We need something to catch soot before it reaches the wall of a round vacuum chamber. The operator lifts it out by hand between runs and wipes it.

Take the chamber floor as z = 0. The wall's bore is 142 mm, but the way in from above is a 138 mm opening, and a glass jar closes the chamber 42.8 mm above the floor. Two tubes of 6.35 mm come through the wall on opposite sides, 16 mm up; one reaches in to 55 mm from the axis, the other to 67 mm. A crucible on the floor reaches out to 66.5 mm from the axis.

It sees vacuum, argon, ethanol vapour and the glow of an 800 °C plate in the middle. Thirty a year.

A thin band standing on the floor does this without any fastening. It is 304 strip, 0.5 mm thick, which bears the glow and the ethanol and is light to lift.

Outside it measures 137 mm, so it passes the 138 mm opening with 0.5 mm all round. Inside, its radius of 68 mm leaves 1.5 mm to the crucible. At 41.5 mm high it covers nearly the whole wall and stays 1.3 mm under the glass.

The tubes would stop a closed band from dropping in. Two slots, 7 mm wide and open at the bottom, straddle them; they run up to 19.5 mm, just past the top of the tubes.

The strip is cut flat by laser with its slots, then rolled. The seam stays open by about 2.4 mm: the band holds no pressure, so a weld would add work for nothing. It is black oxidised and cleaned of oil.

The part in FreeCAD (millimetres):

```python
"""Chamber liner. A rolled band that takes the soot and lifts out for cleaning; its slots drop over the side stubs."""

import FreeCAD as App
import Part
from FreeCAD import Vector

DECK_Z = 86
FLOOR_T = 12
FLOOR_Z = DECK_Z + FLOOR_T
FLANGE_BORE = 138
SIDE_PORT_Z = 114
LINER_D, LINER_T, LINER_H, LINER_SEAM, LINER_SLOT_W = FLANGE_BORE - 1, 0.5, 41.5, 2, 7  # the seam in degrees

outer_r = LINER_D / 2
inner_r = outer_r - LINER_T
section = Part.Face(Part.makePolygon([
    Vector(inner_r, 0, 0),
    Vector(inner_r, 0, LINER_H),
    Vector(outer_r, 0, LINER_H),
    Vector(outer_r, 0, 0),
    Vector(inner_r, 0, 0),
]))
band = section.revolve(Vector(0, 0, 0), Vector(0, 0, 1), 360 - LINER_SEAM)
band.rotate(Vector(0, 0, 0), Vector(0, 0, 1), LINER_SEAM / 2 - 90)

slot_r = LINER_SLOT_W / 2
slot_z = SIDE_PORT_Z - FLOOR_Z
bottom_left = Vector(-LINER_D, -slot_r, -slot_r)
bottom_right = Vector(-LINER_D, slot_r, -slot_r)
top_right = Vector(-LINER_D, slot_r, slot_z)
top_left = Vector(-LINER_D, -slot_r, slot_z)
crown = Vector(-LINER_D, 0, slot_z + slot_r)
slot = Part.Face(Part.Wire([
    Part.LineSegment(bottom_left, bottom_right).toShape(),
    Part.LineSegment(bottom_right, top_right).toShape(),
    Part.Arc(top_right, crown, top_left).toShape(),
    Part.LineSegment(top_left, bottom_left).toShape(),
])).extrude(Vector(2 * LINER_D, 0, 0))

result = band.cut(slot)
Part.show(result)
```
